Upper half of a clamp that holds a foam wing to the spine of a 24 g airplane. Two clamps are used on each, so 100,000 pieces a year.

Datum: the spine's axis at the clamp's two screws; x sideways, y along the spine, z up; mm.
- Spine: 2.0 square, continuous, laid in from below.
- Foam: top at z −2, present from y 1.9 onward; ahead of that is a window 9 wide. The strap goes on after the foam, from above, and the foam should end lightly squeezed.
- The lower half brings two bosses at x ±2.5, y 0, with tops at z −2.5 and bores 2.6 wide and 1.7 deep. It also has two 1.6 pins at x ±1.9, y −6, up to z 0.2. Two saddles, 1.9 wide and 1.8 long at y 0, and 3.8 wide and 1 long between the pins, reach up to z −1 and press on the spine from below.
- 1.4 thread-forming screws come up through the bosses, to z 0.
- Hard landing: 8 N across the spine and 95 N·mm of twist about it.
- Motor carrier, fixed to the same spine behind the clamps: 38 wide, with its underside 0.3 above the foam.
- Room: 20 mm along the spine each way.

The twist has to pass from a square tube into foam, so the strap needs a close groove and a broad flange. It is moulded in nylon, which takes thread-forming screws well.

The groove holds the spine on three sides. It narrows upward to 2.14 mm, so the tube enters easily. The play that is left would let it rock, but the lower half's saddles press it flat against the 0.8 mm roof. The flange is 9.6 mm wide and 18.5 mm long, with the longer end over the foam. That end flares up by 0.8 mm so that its edge does not dig into the sheet, and the flat part presses 0.2 mm into it.

The flange cannot pass the whole twist. Foam this light yields at about 0.1 MPa. The strap presses down on one side and an equally wide lower half presses up on the other, each with at most 0.1 × 8.1 × 4.8 = 3.9 N, and 4.8 mm apart that makes 19 N·mm of the 95. Beyond that the clamp tilts in the foam, and the motor carrier comes to rest on the sheet. Its low side covers some 200 mm² at a mean 8 mm from the axis, good for 0.1 × 200 × 8 = 160 N·mm, so the carrier takes the rest.

Two 2.4 mm spigots drop into the lower half's bores and line the halves up. They also lengthen the thread: the screws have about 3.9 mm of plastic around their 1.1 mm pilot holes, in a strap that is otherwise thin. One slot takes both pins and the saddle between them. Groove, slot and holes all open along the mould's draw, so a two-plate tool does.

CAD program (CadQuery, mm):

```python
"""Mount strap."""

from math import radians, tan
import cadquery as cq

DRAFT = 1  # degrees; the posts take 0.6 of it on each side
PILOT_D = 1.1
MOUNT_SCREW_L = 6
SPINE_W = 2
SOCKET_W = SPINE_W + 0.2  # with play for the tube
SOCKET_OUT = 3.6
WING_TOP = -2
MOUNT_W, MOUNT_LONG, MOUNT_SHORT, MOUNT_T = 9.6, 10, 8.5, 0.8
STRAP_SQUEEZE = 0.2
MOUNT_SCREW_X, MOUNT_PIN_X, MOUNT_PIN_Y, MOUNT_PIN_D = 2.5, 1.9, -6, 1.6
STRAP_Z = WING_TOP - STRAP_SQUEEZE
STRAP_FLARE_L, STRAP_FLARE, STRAP_BOSS_D, STRAP_BOSS_TOP, STRAP_SOCKET_TOP = 4.5, 0.8, 3, 1.4, 1.2
SPIGOT_D = 2.4
SPIGOT_L = 1.7


def across(half, station):
    """A section square to the spine, from its half on +x."""
    points = [*half, *[(-x, z) for x, z in reversed(half)]]
    return cq.Workplane("XZ", origin=(0, station, 0)).polyline(points).close()


def sideways(profile, width):
    """A side profile (station, height), drawn out across the airplane."""
    return cq.Workplane("YZ").polyline(profile).close().extrude(width / 2, both=True)


def post(x, y, d, end, root):
    """A round post, or the pin of a hole, of diameter d at its end, which widens by the draft toward its root."""
    length = abs(root - end)
    cone = cq.Solid.makeCone(
        d / 2,
        d / 2 + length * tan(radians(DRAFT * 0.6)),
        length,
        pnt=cq.Vector(x, y, end),
        dir=cq.Vector(0, 0, root - end),
    )
    return cq.Workplane(obj=cone)


def both_sides(x, y):
    return [(-x, y), (x, y)]


STRAP_UNDERSIDE = [(-MOUNT_SHORT, STRAP_Z), (MOUNT_LONG - STRAP_FLARE_L, STRAP_Z), (MOUNT_LONG, STRAP_Z + STRAP_FLARE)]


def make_strap():
    ridge = SOCKET_OUT / 2
    length = MOUNT_SHORT + MOUNT_LONG
    strap = (
        across([(ridge + 0.1, STRAP_Z), (ridge - 0.1, ridge)], -MOUNT_SHORT)
        .extrude(-length)
        .faces(">Z")
        .edges("|Y")
        .fillet(0.6)
        .intersect(sideways([*STRAP_UNDERSIDE, (MOUNT_LONG - 0.3, ridge + 1), (0.3 - MOUNT_SHORT, ridge + 1)], MOUNT_W))
        .union(sideways(STRAP_UNDERSIDE + [(y, z + MOUNT_T) for y, z in reversed(STRAP_UNDERSIDE)], MOUNT_W))
    )
    for x in (-1, 1):
        strap = strap.union(post(x * MOUNT_SCREW_X, 0, STRAP_BOSS_D, STRAP_BOSS_TOP, STRAP_Z + MOUNT_T / 2))
        strap = strap.union(post(x * MOUNT_PIN_X, MOUNT_PIN_Y, MOUNT_PIN_D + 1.6, STRAP_SOCKET_TOP, STRAP_Z + MOUNT_T / 2))

    spigots = (
        cq.Workplane("XY", origin=(0, 0, STRAP_Z))
        .pushPoints(both_sides(MOUNT_SCREW_X, 0))
        .circle(SPIGOT_D / 2)
        .extrude(-SPIGOT_L)
    )
    strap = strap.union(spigots).faces("<Z").edges().chamfer(0.2)

    channel = across(
        [(SOCKET_W / 2 + 0.1, STRAP_Z - 0.1), (SOCKET_W / 2 - 0.03, SPINE_W / 2)], -MOUNT_SHORT
    ).extrude(-length)
    pin_slot = (
        cq.Workplane("XY", origin=(0, MOUNT_PIN_Y, STRAP_Z))
        .slot2D(2 * MOUNT_PIN_X + MOUNT_PIN_D + 0.2, MOUNT_PIN_D + 0.2)
        .extrude(STRAP_SOCKET_TOP - 0.7 - STRAP_Z)
    )
    pilots = (
        cq.Workplane("XY", origin=(0, 0, STRAP_BOSS_TOP))
        .pushPoints(both_sides(MOUNT_SCREW_X, 0))
        .circle(PILOT_D / 2)
        .extrude(-MOUNT_SCREW_L)
    )
    return strap.cut(channel).cut(pin_slot).cut(pilots)


result = make_strap()
```
